Smooth nylon fingertips let keys and glasses slip, so the index and middle finger of a prosthetic hand need a soft gripping face; that is 300 a year. The fingertip has a recess for it, which begins about 17 mm from the finger's last joint at the surface, and 19 mm at its floor, and runs out at the tip, at 39.3 mm. The recess's floor is nearly flat and lies 6.2 mm below the finger's surface at 25 mm from the joint, and 5.4 mm at 33 mm; the fingertip is about 16 and 15 mm wide there. Two holes of 3 mm go about 2 mm deeper, at 25 and 33 mm. The face presses with some 25 N, is rubbed sideways, meets sweat and cleaning agents, and must not peel off at its edges.

Grip and a lasting bond decide this part. Silicone stands sweat and cleaning, and is moulded straight onto the fingertip, so it fills the recess without a gap. Ordinary silicone doesn't bond to bare nylon, though, so the recess and its two holes must be degreased and coated with a silicone primer before moulding.

Its outside continues the fingertip's own curve, so there is no step at which an edge could be caught and lifted. That makes it 5 to 6 mm thick over most of its length, enough to give way round a small object.

Two pegs of 3 mm fill the fingertip's holes. They key the pad against sideways rubbing, which the bond would otherwise take alone.

Eight grooves, 0.5 mm wide and 0.4 mm deep, run lengthwise and out over the tip. They start at least 3.5 mm from the pad's rear edge, which stays whole. The ribs between them are about 2 mm wide over most of their length and only 0.4 mm high, so they don't fold over.

CAD program (FreeCAD, mm):

```python
"""Broad pad."""

import math
import FreeCAD as App
import Part
from FreeCAD import Vector

RIB_DEPTH = 0.4
RIB_GAP = 0.5
TIP_WIDEST = 0.7

PAD = (-1.5, 19)  # x of its bed, z where it begins
ROWS = (  # z, x from and to, half width, fullness
    (1, -9.4, 7.1, 8.6, 3.6),
    (10, -9, 6.7, 8.6, 3.4),
    (17, -8.6, 6.2, 8.5, 3.2),
    (25, -8.1, 5.6, 8.1, 2.9),
    (33, -7, 4.8, 7.5, 2.6),
    (39.3, -5, 4.2, 6.6, 2.4),
)


def section_at(z, x0, x1, y0, y1, n, mid):
    """A closed outline across z, widest at x = mid. n is the fullness: 2 an ellipse, 6 nearly square."""
    fine = []
    for k in range(801):
        c, s = math.cos(k * math.pi / 400), math.sin(k * math.pi / 400)
        x = mid + ((x1 if c > 0 else x0) - mid) * round(abs(c), 12) ** (2 / n)
        fine.append((x, (y0 + y1) / 2 + math.copysign((y1 - y0) / 2 * round(abs(s), 12) ** (2 / n), s)))
    run = [0]
    for a, b in zip(fine, fine[1:]):
        run.append(run[-1] + math.dist(a, b))
    points, count, i = [], 36, 0
    for k in range(count):
        s = run[-1] * k / count
        while run[i + 1] <= s:
            i += 1
        share = (s - run[i]) / (run[i + 1] - run[i])
        x, y = (a + (b - a) * share for a, b in zip(fine[i], fine[i + 1]))
        points.append(Vector(x, y, z))
    curve = Part.BSplineCurve()
    curve.interpolate(Points=points, PeriodicFlag=True, Parameters=[float(k) for k in range(count + 1)])
    return Part.Wire([curve.toShape()])


def evenly(rows, count):
    """Rows at even steps, on curves through the given ones that never overshoot them."""
    steps = [math.hypot(b[0] - a[0], max(abs(v - u) for u, v in zip(a[1:5], b[1:5]))) for a, b in zip(rows, rows[1:])]
    rates = [[(v - u) / h for u, v in zip(a, b)] for a, b, h in zip(rows, rows[1:], steps)]
    slopes = [rates[0], *([2 * p * q / (p + q) if p * q > 0 else 0 for p, q in zip(a, b)] for a, b in zip(rates, rates[1:])), rates[-1]]
    for i in range(count):
        s, k = i * sum(steps) / (count - 1), 0
        while k < len(steps) - 1 and s > steps[k]:
            s, k = s - steps[k], k + 1
        t, h = s / steps[k], steps[k]
        yield [(1 + 2 * t) * (1 - t) ** 2 * a + t * (1 - t) ** 2 * h * p + t * t * (3 - 2 * t) * b + t * t * (t - 1) * h * q for a, b, p, q in zip(rows[k], rows[k + 1], slopes[k], slopes[k + 1])]


def body(rows, wall=0, dome=0, ends=(0, 0), count=18):
    """A smooth solid along z through rows (z, x0, x1, y0, y1, fullness, widest x). wall: so far inside them. dome: rounds the last end over this depth. ends: moves the first and last row along z."""
    near = [(rows[max(k - 1, 0)], rows[min(k + 1, len(rows) - 1)]) for k in range(len(rows))]
    rows = [[r[0], *(r[i] + wall * min(math.hypot(1, (b[i] - a[i]) / (b[0] - a[0])), 2.2) * (1 if i % 2 else -1) for i in range(1, 5)), *r[5:]] for r, (a, b) in zip(rows, near)]
    rows[0][0] += ends[0]
    rows[-1][0] += ends[1]
    if dome:
        last, before = rows.pop(), rows[-1]
        for share in (1, 0.95, 0.85, 0.7, 0.5, 0.3, 0.12):
            z = last[0] - wall - (dome - wall) * (1 - math.sqrt(1 - share**2))
            r = [a + (b - a) * (z - before[0]) / (last[0] - before[0]) for a, b in zip(before, last)]
            rows.append([z, *(r[6] + (x - r[6]) * share for x in r[1:3]), r[3] * share, r[4] * share, *r[5:]])
    return Part.makeLoft([section_at(*r) for r in evenly(rows, count)], True, False, False, 8)


def tip_skin(wall=0):
    return body([(z, x0, x1, -w, w, n, (x0 + x1) / 2 + TIP_WIDEST) for z, x0, x1, w, n in ROWS], wall, dome=4.2, ends=(-wall, 0), count=26)


def pad_bed():
    """The room that the pad takes from the fingertip, with two pegs that key it in."""
    x, z = PAD
    corners = [(-14, z - 3.5), (x - 0.6, z), (x + 0.6, 50), (-14, 50)]
    side = Part.makePolygon([Vector(px, -12, pz) for px, pz in corners + corners[:1]])
    bed = Part.Face(side).extrude(Vector(0, 24, 0))
    bend = [e for e in bed.Edges if e.CenterOfMass.distanceToPoint(Vector(x - 0.6, 0, z)) < 0.001]
    bed = bed.makeFillet(3, bend)
    pegs = [Part.makeCylinder(1.5, 4, Vector(x - 2, 0, z + along), Vector(1, 0, 0)) for along in (6, 14)]
    return bed.multiFuse(pegs).removeSplitter()


def pad_grooves():
    """They run out over the end of the finger."""
    start, end = PAD[1] + 3.5, ROWS[-1][0] + 1
    core = tip_skin(RIB_DEPTH)
    grooves = []
    for angle in (-60, -44, -27, -9, 9, 27, 44, 60):
        blade = Part.makeBox(11, RIB_GAP, end - start, Vector(-14, -RIB_GAP / 2, start))
        blade.rotate(Vector(0, 0, 0), Vector(0, 0, 1), angle)
        blade.translate(Vector(0.5, 0, 0))
        grooves.append(blade.cut(core))
    return grooves


part = tip_skin().common(pad_bed())
for groove in pad_grooves():
    part = part.cut(groove)

result = part.removeSplitter()
Part.show(result)
```
